Backbone of a robot vacuum's swinging wheel arm. Datum: pivot axis, arm dropped; x forward, y up, h outboard from the wheel's inboard face, in mm.

- Pivot pin 4, between faces at h −11 and 19.7.
- Motor at −20/7.5: can 27.7, face h 18, boss 10, two M2.5 holes 16 apart at 35°.
- Axle at −71.6/−20.5: bush 9 × 8 from h 10.7, felt 7 × 2 inboard. Tyre 72.6 across, h 1 to 17.2; hub hollow 32.8.
- Gear pins 2, at −31.7/5, −47.5/−1.4, −63.7/−5.7; feet h 19.8, 21, 17.2. Gear radii 9.4, 13.7, 11.8; on the axle 13.1.
- Cover: joint h 26.5, falling to 23.2 at the pivot; 2.2 screws at −79.3/−6.5, −54.8/−18, −30.5/−7.6, −18.5/−0.8, −38.5/16.2.
- Spring eye 4.4 at −17.5/34.2, h 23.3: 16 N.
- Switch holes at −18.6/26.9 and −12.9/30, seat h 14.8.
- Stop face at x −22.3, y 31.4 to 35: 300 N blows.
- Upper stop, arm raised 24°: a housing rib meets the gearbox wall at −69.5/7.2, h 22.

Wheel load 16 N. Hair and dust. 500,000 yearly.

One ABS moulding ties pivot, motor, gears and axle together, so the gears' centres come from one tool. A 1.5 mm floor separates the gears from the wheel, and the gearbox walls are 1.9 mm. Pin, bush and cover-screw seats all open to the gear side.

The bush sits in a neck that reaches into the hub. Its middle is then 5.6 mm from the tyre's, which keeps the tilting load low. A skirt round the neck keeps hair from the axle. A 1.5 mm fender of 39.3 mm radius covers the tyre's upper half.

The pivot tube is 30.3 mm long with a 4.2 mm bore. A bore that long is cored small and drilled to size.

Spring, switch and stop share one horn, 3.5 mm thick. Its root spreads round the motor shroud with a 3 mm fillet at the throat, because the 300 N blow bends it there.

CAD program (CadQuery, mm):

```python
"""Gear case."""

import math
import cadquery as cq

ARM_LENGTH = 74.5
ARM_DROP = 16  # degrees below the pivot, on the lower stop
ARM_TRAVEL = 24
WALL = 1.6
DRAFT = 0.75
RIB = 1.2
LEAD = 0.3  # lead-in chamfers
KNUCKLE_IN_Y = 11
TAP_PILOT_D = 1.75
TAP_BOSS_D = 5
MOTOR_SCREW_D = 2.5
PIVOT_D = 4
PIVOT_PLAY = 0.2
TUBE_D = 7.6
BRIDGE, BRIDGE_WALL = [((-20, 8.8), 11.5), ((-0.4, 1), 3.3)], 1.9  # two walls box the tube to the shroud
END_PLAY = 0.2
HOOK_D, HOOK_TOE = 3.2, (0.9, 2, 1.3)  # the spring's post, and its toe: reach, width, thickness; the 4.4 eye slips over both
HOOK_PLAY = 0.9  # from the middle of the eye's wire to the toe
HORN_AT, HORN_R, HORN_H, HOOK_H = (-17.5, 34.2), 2.8, (16, 19.5), 23.3
HORN_ROOT_R, HORN_ROOT_ANGLE, HORN_FILLET = 15, 145, 3  # its web spreads round the shroud
HEEL_X, HEEL_Z = -22.3, (31.4, 35)  # the horn's flat
MOTOR_AT = (-20, 7.5)
MOTOR_D = 27.7
MOTOR_BOSS_D = 10
MOTOR_SCREW_R, MOTOR_SCREW_ANGLE = 8, 35
STAGES = [(0.5, 12, 36, 0.3), (0.5, 15, 53, 0.2), (0.7, 16, 32, 0.15), (0.7, 12, 36, 0.3)]
FIRST_GEAR_ANGLE, THIRD_GEAR_ANGLE = 192, 62  # seen from the motor and from the axle
GEAR_H = [((23.5, 26.5), (26.5, 32.2)), ((29.7, 32.2), (25.5, 29.7)), ((25.8, 29.1), (19.7, 25.8))]  # wheel, pinion
PIN_D = 2
PIN_PRESS = 0.03
PIN_BOSS_D = 4.6
PIN_FEET_H = (19.8, 21, 17.2)
CASE_WALL = 1.9
TONGUE = 0.9
BACK_H = 18
FLOOR_H = 19.5
JOINT_H = 26.5
JOINT_RAMP = [(-30, JOINT_H), (0, 23.2)]  # along the raised arm
BOSS_R, MIDDLE_R, UPPER_R, HEAD_R = 15.7, 16, 14.1, 13
NOSE_AT, NOSE_R = (-16.3, 2.4), 9.5
WAISTS = [((-46.3, -28.6), 10), ((-30.2, -22.5), 10)]
COVER_SCREWS = [(-79.3, -6.5, 30), (-54.8, -18, 32), (-30.5, -7.6, 32.6), (-18.5, -0.8, 29), (-38.5, 16.2, 30)]
COVER_SEAT = 2
FENDER_R, FENDER_T, FENDER_H, FENDER_ANGLES = 39.3, 1.5, 3, (12, 183)
FENDER_EDGE_R, FENDER_EDGE_FROM = 0.8, 70
FENDER_RIB, FENDER_RIB_H = [(-82.5, -13), (-90.5, 3)], 2.4
SHROUD_R, SHROUD_EDGE = 15.6, [(-37, 6.5), (-12, -3)]
SKIRT_H, NECK_H, NECK_D = 10.5, 7.8, 12.2
AXLE_D = 5
INNER_BUSH, INNER_BUSH_H = (5, 9, 8), 10.7
BUSH_PRESS, BUSH_GRIP = 0.08, 2.8  # a seat is straight for this length, and drafted beyond
SEAL_D = 7
SEAL_ROOM = 1.5
SWITCH_H = 6.5
SWITCH_BELOW = 1.5
SWITCH_PITCH = 6.5
SWITCH_HOLE_D = 2
PLUNGER_FREE = 4
SWITCH_ANGLE, SWITCH_SEAT_H = 119, 14.8  # on the horn, pointing away from the pivot
SWITCH_SCREW_D = 1.6
SWITCH_PAD_D = 4
CAM_R = 39.3
CAM_PRESS = 2.2


def polar(radius, angle, centre=(0, 0)):
    return centre[0] + radius * math.cos(math.radians(angle)), centre[1] + radius * math.sin(math.radians(angle))


def bearing(start, end):
    return math.degrees(math.atan2(end[1] - start[1], end[0] - start[0]))


def apex(a, side_a, b, side_b):
    """The corner of a triangle on a and b that lies to the right of that line."""
    base = math.dist(a, b)
    return polar(side_a, bearing(a, b) - math.degrees(math.acos((side_a**2 + base**2 - side_b**2) / (2 * side_a * base))), a)


AXLE_AT = polar(ARM_LENGTH, 180 + ARM_DROP)
CENTRES = [module * (pinion + wheel) / 2 for module, pinion, wheel, _ in STAGES]
FIRST_AT = polar(CENTRES[0], FIRST_GEAR_ANGLE, MOTOR_AT)
THIRD_AT = polar(CENTRES[3], THIRD_GEAR_ANGLE, AXLE_AT)
SECOND_AT = apex(THIRD_AT, CENTRES[2], FIRST_AT, CENTRES[1])
GEARS_AT = [FIRST_AT, SECOND_AT, THIRD_AT]
MOTOR_SCREWS = [polar(r, MOTOR_SCREW_ANGLE, MOTOR_AT) for r in (MOTOR_SCREW_R, -MOTOR_SCREW_R)]
SWITCH_R = CAM_R + CAM_PRESS - PLUNGER_FREE - SWITCH_H + SWITCH_BELOW
SWITCH_AT = polar(SWITCH_R, SWITCH_ANGLE)
SWITCH_PEG_AT, SWITCH_SCREW_AT = [polar(side * SWITCH_PITCH / 2, SWITCH_ANGLE + 90, SWITCH_AT) for side in (1, -1)]
TUBE_END_H = END_PLAY - KNUCKLE_IN_Y


def lean(height, draft=DRAFT):
    return height * math.tan(math.radians(draft))


def flank(low, high):
    """The drafted face between an edge of the lower outline and the same edge of the upper one."""
    if low.geomType() == "LINE":
        corners = [low.startPoint(), low.endPoint(), high.endPoint(), high.startPoint()]
        return cq.Face.makeFromWires(cq.Wire.makePolygon(corners, close=True))
    centre, up = low.arcCenter(), cq.Vector(0, 0, 1)
    angle = math.degrees(low.Length() / low.radius())
    start = bearing(centre.toTuple(), low.positionAt(0.5).toTuple()) - angle / 2
    sector = cq.Solid.makeCone(low.radius(), high.radius(), high.arcCenter().z - centre.z, centre, up, angle)
    return next(f for f in sector.rotate(centre, centre + up, start).Faces() if f.geomType() == "CONE")


def prism(outline, base, end, draft=DRAFT, true_at=None):
    """The outline, a function of its inset, extruded from base to end. Its sides lean in toward end, or out if the draft is negative."""
    neutral = base if true_at is None else true_at
    way = 1 if end > base else -1
    low, high = [outline(lean(way * (z - neutral), draft)).moved(cq.Location((0, 0, z))) for z in sorted((base, end))]
    if not draft:
        return cq.Solid.extrudeLinear(low, [], cq.Vector(0, 0, abs(end - base)))
    faces = [cq.Face.makeFromWires(low), cq.Face.makeFromWires(high)]
    faces += [flank(a, b) for a, b in zip(low, high)]
    return cq.Solid.makeSolid(cq.Shell.makeShell(faces))


def post(at, d, base, end, draft=DRAFT):
    """A round boss or core pin of diameter d at its base."""
    foot, way = cq.Vector(at[0], at[1], base), cq.Vector(0, 0, 1 if end > base else -1)
    length = abs(end - base)
    if not draft:
        return cq.Solid.makeCylinder(d / 2, length, foot, way)
    return cq.Solid.makeCone(d / 2, d / 2 - lean(length, draft), length, foot, way)


def lead_in(at, d, mouth, way):
    """The chamfer at the mouth of a bore that runs up (way 1) or down (-1) from there."""
    return post(at, d + 2 * LEAD, mouth, mouth + way * 1.5 * LEAD, 45)


def shape(points, inset=0):
    """The polygon through points that run anticlockwise."""
    corners = []
    for before, at, after in zip(points[-1:] + points[:-1], points, points[1:] + points[:1]):
        heading = bearing(before, at)
        turn = bearing(at, after) - heading
        corners.append(cq.Vector(*polar(inset / math.cos(math.radians(turn / 2)), heading + turn / 2 + 90, at)))
    return cq.Wire.makePolygon(corners, close=True)


def oblong(x0, x1, y0, y1, inset=0):
    return shape([(x0, y0), (x1, y0), (x1, y1), (x0, y1)], inset)


def belt(circles, inset=0):
    """The outline that runs anticlockwise round circles (centre, radius); a negative radius is a hollow."""
    circles = [(centre, radius - inset) for centre, radius in circles]
    pairs = list(zip(circles, circles[1:] + circles[:1]))
    normals = [bearing(a, b) - math.degrees(math.acos((ra - rb) / math.dist(a, b))) for (a, ra), (b, rb) in pairs]
    outline = cq.Workplane("XY").moveTo(*polar(circles[0][1], normals[-1], circles[0][0]))
    for ((a, ra), (b, rb)), before, after in zip(pairs, normals[-1:] + normals, normals):
        sweep = (after - before) % 360 if ra > 0 else -((before - after) % 360)
        outline = outline.threePointArc(polar(ra, before + sweep / 2, a), polar(ra, after, a)).lineTo(*polar(rb, after, b))
    return outline.close().val()


def slot(start, end, width):
    return belt([(start, width / 2), (end, width / 2)])


def across(points, y0, y1):
    """A top view (x, z) extruded from y0 to y1."""
    return cq.Workplane("XZ", origin=(0, y1, 0)).polyline(points).close().extrude(y1 - y0)


def turned(profile):
    """A body of revolution about z through points (radius, height)."""
    return cq.Workplane("XZ").polyline(profile).close().revolve(360, (0, 0), (0, 1))


def gearbox(inset=0):
    """Outline of the gearbox, round its wheels."""
    (rear_waist, rear_r), (front_waist, front_r) = WAISTS
    return belt([(AXLE_AT, BOSS_R), (rear_waist, -rear_r), (SECOND_AT, MIDDLE_R), (front_waist, -front_r), (NOSE_AT, NOSE_R),
                 (MOTOR_AT, HEAD_R), (SECOND_AT, MIDDLE_R), (THIRD_AT, UPPER_R)], inset)


def below_joint(rise=0):
    """A top view (x, height) of the raised arm, extruded through the arm."""
    (x0, h0), (x1, h1) = JOINT_RAMP
    side = across([(-130, 0), (x1, 0), (x1, h1 + rise), (x0, h0 + rise), (-130, h0 + rise)], -60, 60)
    return side.rotate((0, 0, 0), (0, 0, 1), ARM_TRAVEL)


def fender_plate():
    start, end = FENDER_ANGLES
    first, middle, last = [polar(FENDER_R, angle, AXLE_AT) for angle in (start, (start + end) / 2, end)]
    return (
        cq.Workplane("XY", origin=(0, 0, BACK_H))
        .moveTo(*first)
        .threePointArc(middle, last)
        .lineTo(*AXLE_AT)
        .close()
        .extrude(FLOOR_H - BACK_H)
    )


def fender_band():
    """The fender's rim, between two drafted ends."""
    start, end = FENDER_ANGLES
    slope = lean(BACK_H - FENDER_H)
    ring = turned([(FENDER_R - FENDER_T, BACK_H), (FENDER_R, BACK_H), (FENDER_R - slope, FENDER_H), (FENDER_R - FENDER_T + slope, FENDER_H)])
    sector = [AXLE_AT] + [polar(100, angle, AXLE_AT) for angle in (start, (start + end) / 2, end)]
    return ring.translate((*AXLE_AT, 0)).intersect(prism(lambda inset: shape(sector, inset), BACK_H, FENDER_H))


def fender_edge():
    """What the blend takes off the fender's outer edge."""
    r = FENDER_EDGE_R
    x, y = FENDER_R - r, FLOOR_H - r
    plane = cq.Plane(origin=(*AXLE_AT, 0), xDir=(*polar(1, FENDER_EDGE_FROM), 0), normal=(*polar(1, FENDER_EDGE_FROM - 90), 0))
    return (
        cq.Workplane(plane)
        .moveTo(x + r, y)
        .lineTo(x + 2 * r, y)
        .lineTo(x + 2 * r, y + 2 * r)
        .lineTo(x, y + 2 * r)
        .lineTo(x, y + r)
        .threePointArc(polar(r, 45, (x, y)), (x + r, y))
        .close()
        .revolve(FENDER_ANGLES[1] + 1 - FENDER_EDGE_FROM, (0, 0), (0, 1))
    )


def horn():
    """The web that carries the spring's post, the heel and the switch."""
    x, z = HORN_AT
    throat = HEEL_X, HEEL_Z[0] - 1.3
    root_r = HORN_ROOT_R - 3
    # the hollow between the heel and the side of the web
    side = math.radians(bearing(HORN_AT, MOTOR_AT)) - math.acos((HORN_R - root_r) / math.dist(HORN_AT, MOTOR_AT))
    hollow_x = HEEL_X - HORN_FILLET
    hollow_z = z + (HORN_R + HORN_FILLET - (hollow_x - x) * math.cos(side)) / math.sin(side)
    web = [(MOTOR_AT, root_r), (SWITCH_SCREW_AT, HORN_R), (HORN_AT, HORN_R),
           ((HEEL_X + 0.5, HEEL_Z[0] + 0.6), 0.5), ((hollow_x, hollow_z), -HORN_FILLET)]
    heel = [MOTOR_AT, (x, z + HORN_R - 0.2), (HEEL_X, HEEL_Z[1]), (HEEL_X, HEEL_Z[0])]
    root = [MOTOR_AT, throat, polar(HORN_ROOT_R, HORN_ROOT_ANGLE, MOTOR_AT)]
    return (
        cq.Workplane(obj=prism(lambda inset: belt(web, inset), HORN_H[1], HORN_H[0], 0.5))
        .union(prism(lambda inset: shape(heel, inset), HORN_H[1], HORN_H[0], 0.5))
        .union(prism(lambda inset: shape(root, inset), HORN_H[1], HORN_H[0], 0.5))
    )


def horn_window():
    """The window under the hook's toe."""
    x, y = HORN_AT
    half = HOOK_TOE[1] / 2
    top = HOOK_H + HOOK_PLAY
    under_toe = prism(lambda inset: oblong(x + HOOK_D / 2 - 0.3, x + 2 * HORN_R, y - half, y + half, inset - 0.15), HORN_H[0], top, 0.5)
    beside = prism(lambda inset: oblong(x + HOOK_D / 2 + 0.3, x + 2 * HORN_R, y, y + HORN_R, inset - 0.15), HORN_H[0], top, 0.5)
    return cq.Workplane(obj=under_toe).union(beside)


def case_bores():
    """Bearing seat, pin holes and screw holes, all cored from the gears' side."""
    bush_d = INNER_BUSH[1] - BUSH_PRESS
    seal_h = INNER_BUSH_H - SEAL_ROOM
    grip_h, mouth_h = INNER_BUSH_H + BUSH_GRIP, FLOOR_H - 0.8
    mouth_r = bush_d / 2 + lean(mouth_h - grip_h, 0.6)
    seat = turned([(0, NECK_H), (AXLE_D / 2 + 0.3, NECK_H), (AXLE_D / 2 + 0.4, seal_h), (SEAL_D / 2, seal_h), (SEAL_D / 2 + 0.05, INNER_BUSH_H),
                   (bush_d / 2, INNER_BUSH_H), (bush_d / 2, grip_h), (mouth_r, mouth_h), (mouth_r + 0.4, FLOOR_H), (0, FLOOR_H)])
    bores = [seat.translate((*AXLE_AT, 0))]
    for at, foot, (wheel, pinion) in zip(GEARS_AT, PIN_FEET_H, GEAR_H):
        top = min(wheel[0], pinion[0]) - END_PLAY
        bores += [post(at, PIN_D - PIN_PRESS, foot, top, 0), lead_in(at, PIN_D - PIN_PRESS, top, -1)]
    for *at, seat_h in COVER_SCREWS:
        bores += [post(at, TAP_PILOT_D, seat_h - COVER_SEAT, FLOOR_H, 0.5), lead_in(at, TAP_PILOT_D, seat_h - COVER_SEAT, -1)]
    return bores


tongue = cq.Workplane(
    obj=prism(lambda inset: gearbox(CASE_WALL - TONGUE + inset), FLOOR_H, JOINT_H + 2, true_at=JOINT_H)
).intersect(below_joint(1))
walls = (
    cq.Workplane(obj=prism(gearbox, FLOOR_H, JOINT_H + 2))
    .intersect(below_joint())
    .union(tongue)
    .cut(prism(lambda inset: gearbox(CASE_WALL + inset), FLOOR_H, JOINT_H + 2, -DRAFT, true_at=JOINT_H))
)

plate = (
    cq.Workplane(obj=prism(gearbox, BACK_H, FLOOR_H, 0))
    .union(fender_plate())
    .union(post(MOTOR_AT, 2 * SHROUD_R, BACK_H, FLOOR_H, 0))
    .union(prism(lambda inset: belt(BRIDGE, inset), BACK_H, FLOOR_H, 0))
    .union(post((0, 0), TUBE_D, BACK_H, FLOOR_H, 0))
)
for screw in COVER_SCREWS:
    plate = plate.union(post(screw[:2], TAP_BOSS_D, BACK_H, FLOOR_H, 0))

(x0, h0), (x1, h1) = SHROUD_EDGE
motor_bore = post(MOTOR_AT, MOTOR_D + 0.3, BACK_H, h1, -0.5)
shroud = (
    cq.Workplane(obj=prism(lambda inset: belt(BRIDGE, 0.1 + inset), BACK_H, h1))
    .cut(prism(lambda inset: belt(BRIDGE, BRIDGE_WALL + inset), BACK_H, h1, -DRAFT))
    .union(post(MOTOR_AT, 2 * SHROUD_R, BACK_H, h1))
    .cut(across([(x0, h0), (x1, h1), (x1, -20), (x0, -20)], -30, 30))
    .cut(motor_bore)
)

case = plate.union(walls)

# fender over the tyre, with its gusset
case = case.union(fender_band()).cut(fender_edge())
rib_angle, rib_length = bearing(*FENDER_RIB), math.dist(*FENDER_RIB)
gusset = (
    cq.Workplane(cq.Plane(origin=(*FENDER_RIB[0], FLOOR_H), xDir=(*polar(1, rib_angle), 0), normal=(*polar(1, rib_angle - 90), 0)))
    .polyline([(1.5, -0.5), (rib_length, -0.5), (rib_length, 0.6), (1.5, FENDER_RIB_H)])
    .close()
    .extrude(RIB / 2, both=True)
)
case = case.union(gusset)

# motor shroud and pivot tube
case = case.union(shroud).union(post((0, 0), TUBE_D, BACK_H, TUBE_END_H))

# horn with the spring's post, and the switch's pads and peg
case = case.union(horn().cut(motor_bore))
for at in (SWITCH_PEG_AT, SWITCH_SCREW_AT):
    case = case.union(post(at, SWITCH_PAD_D, HORN_H[0], SWITCH_SEAT_H))
case = case.union(post(SWITCH_PEG_AT, SWITCH_HOLE_D - 0.05, SWITCH_SEAT_H, SWITCH_SEAT_H - 2.5, 0))
case = case.union(post(SWITCH_PEG_AT, SWITCH_HOLE_D - 0.05, SWITCH_SEAT_H - 2.5, SWITCH_SEAT_H - 3.5, 15))
reach, width, thick = HOOK_TOE
toe = HOOK_H + HOOK_PLAY
case = case.union(post(HORN_AT, HOOK_D, HOOK_H - 0.7, toe + thick, 0.5))
# a collar and a rib back the post up to just under the spring's eye
case = case.union(post(HORN_AT, 2 * HORN_R - 0.2, FLOOR_H, HOOK_H - 0.7))
rib_end = polar(HEAD_R - 0.2, bearing(MOTOR_AT, HORN_AT), MOTOR_AT)
case = case.union(prism(lambda inset: slot(HORN_AT, rib_end, WALL - 2 * inset), FLOOR_H, HOOK_H - 0.9))
case = case.cut(horn_window())
toe_end = HORN_AT[0] + HOOK_D / 2 + reach - width / 2, HORN_AT[1]
case = case.union(prism(lambda inset: slot(HORN_AT, toe_end, width - 2 * inset), toe, toe + thick))

# neck and labyrinth skirt inside the hub
skirt = cq.Workplane(obj=post(AXLE_AT, 2 * BOSS_R, BACK_H, SKIRT_H)).cut(post(AXLE_AT, 2 * (BOSS_R - 1.4), BACK_H, SKIRT_H, -DRAFT))
case = case.union(skirt.union(post(AXLE_AT, NECK_D, BACK_H, NECK_H)))
for angle in (0, 120, 240):
    inner, outer = [polar(r, angle + THIRD_GEAR_ANGLE, AXLE_AT) for r in (NECK_D / 2 - 0.6, BOSS_R - 1)]
    case = case.union(prism(lambda inset: slot(inner, outer, RIB - 2 * inset), BACK_H, SKIRT_H + 1, 0.5))

# bosses for pins and screws
for at, (wheel, pinion) in zip(GEARS_AT[:2], GEAR_H):
    case = case.union(post(at, PIN_BOSS_D, FLOOR_H, min(wheel[0], pinion[0]) - END_PLAY))
case = case.union(post(THIRD_AT, PIN_BOSS_D, BACK_H, PIN_FEET_H[2] - 1.2))
for *at, seat_h in COVER_SCREWS:
    case = case.union(post(at, TAP_BOSS_D, FLOOR_H, seat_h - COVER_SEAT, 0.5))

# holes
holes = case_bores()
holes += [post(SWITCH_SCREW_AT, 0.8 * SWITCH_SCREW_D, SWITCH_SEAT_H, FLOOR_H, 0.5),
          lead_in(SWITCH_SCREW_AT, 0.8 * SWITCH_SCREW_D, SWITCH_SEAT_H, 1)]
holes += [post(MOTOR_AT, MOTOR_BOSS_D + 0.1, BACK_H, FLOOR_H, 0), lead_in(MOTOR_AT, MOTOR_BOSS_D + 0.1, BACK_H, 1)]
holes += [post(at, MOTOR_SCREW_D + 0.3, BACK_H, FLOOR_H, 0) for at in MOTOR_SCREWS]
holes += [post((0, 0), PIVOT_D + PIVOT_PLAY, TUBE_END_H, FLOOR_H, 0),
          lead_in((0, 0), PIVOT_D + PIVOT_PLAY, TUBE_END_H, 1), lead_in((0, 0), PIVOT_D + PIVOT_PLAY, FLOOR_H, -1)]
for hole in holes:
    case = case.cut(hole)

result = case
```
